Behind the contact floor of a 63 A plug, six brass terminals must be insulated, kept from turning and held against 55 N of rearward thrust on each main pin. From the floor's rear face, with angles from the top, counter-clockwise as seen from behind: five hexagons, 13 mm across flats and 37 mm long, stand at radius 18.25 at 36 degrees and every 72 on; a central one is 8 mm and 50 mm long. The main ones carry M6 screws at 23 and 31.5 mm, pointing outward to 11.9 mm from the pin's axis and already fitted; the central one takes an M3 from the top side at 45.5. Every screw enters square to a flat. Barriers 7 mm high and 1.4 mm thick, in an 18 mm ring round the central terminal and in five spokes midway between the main ones, offer support, with 3 mm dowels at radius 27.5, at 72 and -72 degrees. Four 2.9 mm screws enter posts of the same height at radius 34.2, at -144, -54, 54 and 126. A 68 mm bore, notched 6.4 mm wide at the posts, slides over everything but the posts, inside a 74 mm wall. Cores enter from behind, into holes of 6.8 mm in the main terminals and 2.8 mm in the central one, which lie 1.5 and 0.6 mm off centre, away from the screws. 30,000 a year.

Thrust beside warm terminals suggests glass-filled, flame-retardant PA6, and one injection moulding can do all three jobs.

A disc 66 mm across and 2.5 mm thick rests on barriers and posts. The whole thrust, 275 N, gives each of the four screws 69 N. Six hexagonal pockets rise from it with 1.8 mm walls. They taper to 0.1 mm of play a flat at the closed end, so they guide each terminal at its rear, as far from the floor as possible, and allow the main ones less than 2 degrees of turn.

The main pockets have slots open to the front, 7.2 mm wide at the mouth, so the cover slides on over the fitted screws, which stay reachable. The pilot's screw goes in afterwards through a 3.4 mm side hole. Funnels in the pocket ends lead the strands into the core holes. Their narrow ends are as wide as the holes, 6.8 and 2.8 mm; at 8.2 and 4.2 mm they would leave a 0.7 mm ledge on which strands can catch.

CAD program (build123d, mm):

```python
"""Terminal cover."""

from math import cos, radians, sin, tan
from build123d import *

DRAFT = 0.6
SLOPE = tan(radians(DRAFT))
PLAY, FIT = 0.2, 0.1
KEY_ANGLE = 180
PIN_CIRCLE_R, POLES = 36.5 / 2, 5
POST_CIRCLE_R, POST_R, POST_L = 34.2, 3, 7  # the cover is screwed to these posts
POST_ANGLES = (-144, -54, 54, 126)  # uneven, so that the cover goes on one way only
SPIGOT_R = 37
SMALL_CLEAR_D = 3.4
BARREL_AF = 13
BARREL_L = 37
WIRE_D = 6.8
WIRE_OFF, PILOT_WIRE_OFF = 1.5, 0.6  # wire holes lie off centre, for a longer thread
CLAMP_D, CLAMP_L, CLAMP_ZS = 6, 10, (23, 31.5)  # two screws to each main terminal
PILOT_BARREL_AF = 8
PILOT_BARREL_L = 50
PILOT_WIRE_D = 2.8
PILOT_CLAMP_Z = 45.5
CARRIER_WELL_R = 27.5
DOWEL_D, DOWEL_ANGLES = 3, (-72, 72)
COVER_R, COVER_T, POCKET_WALL = 33, 2.5, 1.8
CLAMP_TOP = WIRE_D / 2 - WIRE_OFF + CLAMP_L  # the screws leave the wire holes clear


def polar(r, angle):
    return r * cos(radians(angle)), r * sin(radians(angle))


UP = (Align.CENTER, Align.CENTER, Align.MIN)
POLE_PLACES = PolarLocations(PIN_CIRCLE_R, POLES, KEY_ANGLE).locations  # earth first
POST_PLACES = [Rot(0, 0, angle) * Pos(POST_CIRCLE_R, 0) for angle in POST_ANGLES]
DOWEL_PLACES = [Pos(polar(CARRIER_WELL_R, angle)) for angle in DOWEL_ANGLES]


def tower(barrel_af, barrel_l):
    """The outside of the pocket round one terminal."""
    height = barrel_l + FIT + COVER_T - POST_L
    with BuildPart() as solid:
        with BuildSketch(Plane.XY.offset(POST_L)) as outline:
            RegularPolygon(barrel_af / 2 + FIT + POCKET_WALL + height * SLOPE, 6, major_radius=False, rotation=30)
            chamfer(outline.vertices(), 1.2)
        for amount in (height, PLAY - POST_L):
            extrude(outline.sketch, amount, taper=DRAFT)
        chamfer(solid.edges().group_by(Axis.Z)[-1], 0.8)
    return solid.part


def pocket_room(barrel_af, barrel_l, slotted):
    """The room that keys one barrel and guides its rear end; the screws slide up the slot."""
    with BuildPart() as room:
        with BuildSketch():
            RegularPolygon(barrel_af / 2 + FIT + barrel_l * SLOPE, 6, major_radius=False, rotation=30)
        extrude(amount=barrel_l + FIT, taper=DRAFT)
        if slotted:
            with BuildSketch():
                Rectangle(CLAMP_TOP + 0.7, CLAMP_D + 1.2, align=(Align.MIN, Align.CENTER))
            extrude(amount=CLAMP_ZS[-1] + CLAMP_D / 2 + 0.5, taper=DRAFT)
    return room.part


# Parts the terminals from each other, keeps them from turning and takes the pins' thrust
kinds = ((POLE_PLACES, BARREL_AF, BARREL_L, WIRE_D, WIRE_OFF, True),
         ([Pos()], PILOT_BARREL_AF, PILOT_BARREL_L, PILOT_WIRE_D, PILOT_WIRE_OFF, False))
with BuildPart() as cover:
    with BuildSketch(Plane.XY.offset(POST_L)):
        Circle(COVER_R)
        with Locations(*POST_PLACES):
            RectangleRounded(2 * (SPIGOT_R - PLAY - POST_CIRCLE_R), 2 * POST_R, 1)
    extrude(amount=COVER_T)
    for places, barrel_af, barrel_l, wire_d, wire_off, slotted in kinds:
        outside, room = tower(barrel_af, barrel_l), pocket_room(barrel_af, barrel_l, slotted)
        with Locations(*places):
            add(outside)
            add(room, mode=Mode.SUBTRACT)
            with Locations((-wire_off, 0, barrel_l + FIT)):  # funnel for the core
                Cone(wire_d / 2, wire_d / 2 + 1.7, COVER_T, align=UP, mode=Mode.SUBTRACT)
    for places, d in ((POST_PLACES, SMALL_CLEAR_D), (DOWEL_PLACES, DOWEL_D + FIT)):
        with Locations(*places):
            Hole(d / 2)
    with Locations(Plane((0, 0, PILOT_CLAMP_Z), z_dir=(1, 0, 0))):
        Cylinder(SMALL_CLEAR_D / 2, PILOT_BARREL_AF, align=UP, mode=Mode.SUBTRACT)

result = cover.part
```
